We need the motor pinion for the forearm-roll axis of a robot arm. It drives a gear of 96 teeth, module 2, 20° pressure angle, 24 mm wide, at 125 mm centres. A 36.75:1 reducer follows that gear.

The servo shaft is 22 mm in diameter, with a 6 x 6 x 45 key and an M6 thread in its end. Measured from the shaft's shoulder, the shaft ends at 52 mm and the gear's teeth lie from 49 to 73. A 28 mm washer and an M6 screw will pull the pinion against the shoulder. The chamber round it is 68 mm in diameter.

Torque peaks at 24 N m in both directions, at up to about 3050 rpm, in grease. Hardening growth, runout and centre error can together close the mesh by 0.17 mm, and it must never bind. Grinding the flanks is outside the budget.

Centres of 125 mm and module 2 leave 29 teeth: (29 + 96) × 2 / 2 = 125. The tip circle is 62 mm and clears the 68 mm chamber.

Most of the gear's width lies beyond the shaft's end, so the pinion is a 73 mm sleeve with its teeth at the far end. They are 26 wide, 2 more than the gear's, and cover its full face. The hub behind them is 49 mm across, 4 mm under the root circle, so the hob runs out freely. The bore goes right through, for the screw.

At 24 N m the teeth carry 830 N, about 50 MPa in bending. Wear decides, so I use 16MnCr5, turned, hobbed, broached for the key and case-hardened; only the bore is ground afterwards. Each tooth is thinned by 0.1 mm. With the gear cut the same way the mesh has 0.2 mm of backlash, more than the 0.17 it can lose, and the reducer divides what remains.

CAD program (build123d, mm):

```python
"""J4 pinion, the motor pinion of the forearm roll. z = 0 is its toothed end; the end at z = 73 meets the shaft's shoulder."""

import math
from collections import namedtuple
from build123d import *

Plug = namedtuple("Plug", "thread pitch d height spout grams rating")
M23_POWER = Plug(23, 1, 26, 30, 0, 90, "power plug M23, 3 x 30 A 630 V, earth and brake pair")
M17_SIGNAL = Plug(17, 1, 22, 30, 0, 50, "encoder plug M17, 12 poles 60 V, shielded")
Socket = namedtuple("Socket", "plug side across z leaves")
Servo = namedtuple("Servo", "frame length pilot pcd bolt flange rib shaft reach collar key end_screw cap sockets kg eye block", defaults=(None, None))
J4_MOTOR = Servo(128, 205, 110, 145, 8, 12, 84, 22, 58, 6, (6, 6, 45), 6, (84, 6),
                 {"power": Socket(M23_POWER, 180, 23, 186, 90), "encoder": Socket(M17_SIGNAL, 180, -23, 186, 90)}, 10, block=((-10, 36), (-84, -58), (12, 90)))
J4_GEARS = (2, 29, 96)
BACKLASH = 0.05
GEAR_FACE = 24
CentreGear = namedtuple("CentreGear", "bore bolts flange_d seat body hub")
J4_CENTRE = CentreGear(66, (98, 6, 6, 0), 112, 144, 26, 10)
J4_FACE = -384
J4_MOTOR_X = -161


def top(z, x=0, y=0):
    return Plane((x, y, z), (1, 0, 0), (0, 0, 1)).location


def polar(r, angle, centre=(0, 0)):
    return centre[0] + r * math.cos(math.radians(angle)), centre[1] + r * math.sin(math.radians(angle))


def outline(points, r=0):
    """A polygon; corners are rounded by r, or by a third number of their own."""
    with BuildSketch() as sketch:
        with BuildLine():
            Polyline(*[p[:2] for p in points], close=True)
        make_face()
        for p in points:
            if radius := p[2] if len(p) > 2 else r:
                fillet(sketch.vertices().sort_by_distance((p[0], p[1], 0))[0], radius)
    face = sketch.face()
    return face if face.normal_at().Z > 0 else -face


def oblong(w, h, r=0):
    with BuildSketch() as sketch:
        if 2 * r >= min(w, h):
            SlotOverall(max(w, h), min(w, h), rotation=90 * (h > w))
        else:
            RectangleRounded(w, h, r) if r else Rectangle(w, h)
    return sketch.face()


def span(u, v, r=0):
    """A rectangle from u[0] to u[1] and from v[0] to v[1]."""
    return Pos(sum(u) / 2, sum(v) / 2) * oblong(abs(u[1] - u[0]), abs(v[1] - v[0]), r)


def spur(module, teeth):
    """Involute teeth of 20 degrees; the first stands on +x."""
    r = module * teeth / 2
    base, tip, root = r * math.cos(math.radians(20)), r + module, r - 1.25 * module
    involute = lambda a: math.tan(a) - a
    half = lambda q: math.degrees((math.pi / 2 - BACKLASH) * module / (2 * r) + involute(math.radians(20)) - involute(math.acos(min(base / q, 1))))
    low = max(base, root)
    flank = [low, low + (tip - low) * 0.45, tip]
    edges = []
    for k in range(teeth):
        a, b = 360 * k / teeth, 360 * (k + 1) / teeth
        for side in (-1, 1):
            edges.append(Edge.make_three_point_arc(*[polar(q, a + side * half(q)) for q in flank]))
            if low > root:
                edges.append(Edge.make_line(polar(root, a + side * half(low)), polar(low, a + side * half(low))))
        edges.append(Edge.make_three_point_arc(polar(tip, a - half(tip)), polar(tip, a), polar(tip, a + half(tip))))
        edges.append(Edge.make_three_point_arc(polar(root, a + half(low)), polar(root, (a + b) / 2), polar(root, b - half(low))))
    return Face(Wire(edges))


ADD, CUT, KEEP = Mode.ADD, Mode.SUBTRACT, Mode.INTERSECT


def pad(at, sketch, height, mode=ADD, taper=0):
    for place in at if isinstance(at, list) else [at]:
        way = Plane(place).z_dir * math.copysign(1, height)
        extrude(place * sketch, amount=abs(height), dir=way, taper=taper, mode=mode)


def spin(at, profile, mode=ADD):
    """Revolves (radius, height) points about the z axis of at."""
    revolve(at * Rot(90, 0, 0) * outline(profile), Axis(at.position, Plane(at).z_dir), mode=mode)


def keyway(shaft, key):
    """Depth of a hub's DIN 6885 keyway, from the axis."""
    return shaft / 2 + key[1] * 0.4 + 0.3


J4_PINION_L = J4_MOTOR_X - J4_MOTOR.collar - J4_FACE - J4_CENTRE.seat


def pinion_profile(gears, motor, length):
    tip, r, hub = gears[0] * (gears[1] + 2) / 2, motor.shaft / 2, gears[0] * (gears[1] - 2.5) / 2 - 2
    return [(r + 0.5, 0), (tip, 0), (tip, GEAR_FACE + 2), (hub, GEAR_FACE + 2), (hub, length - 1), (hub - 1, length), (r + 1, length), (r, length - 1), (r, 0.5)]


gears = J4_GEARS
motor = J4_MOTOR
length = J4_PINION_L

with BuildPart() as gear:
    spin(top(0), pinion_profile(gears, motor, length))
    pad(top(-1), spur(gears[0], gears[1]), length + 2, KEEP)
    pad(top(-1), span((0, keyway(motor.shaft, motor.key)), (-motor.key[0] / 2, motor.key[0] / 2)), length + 2, CUT)

result = gear.part
```
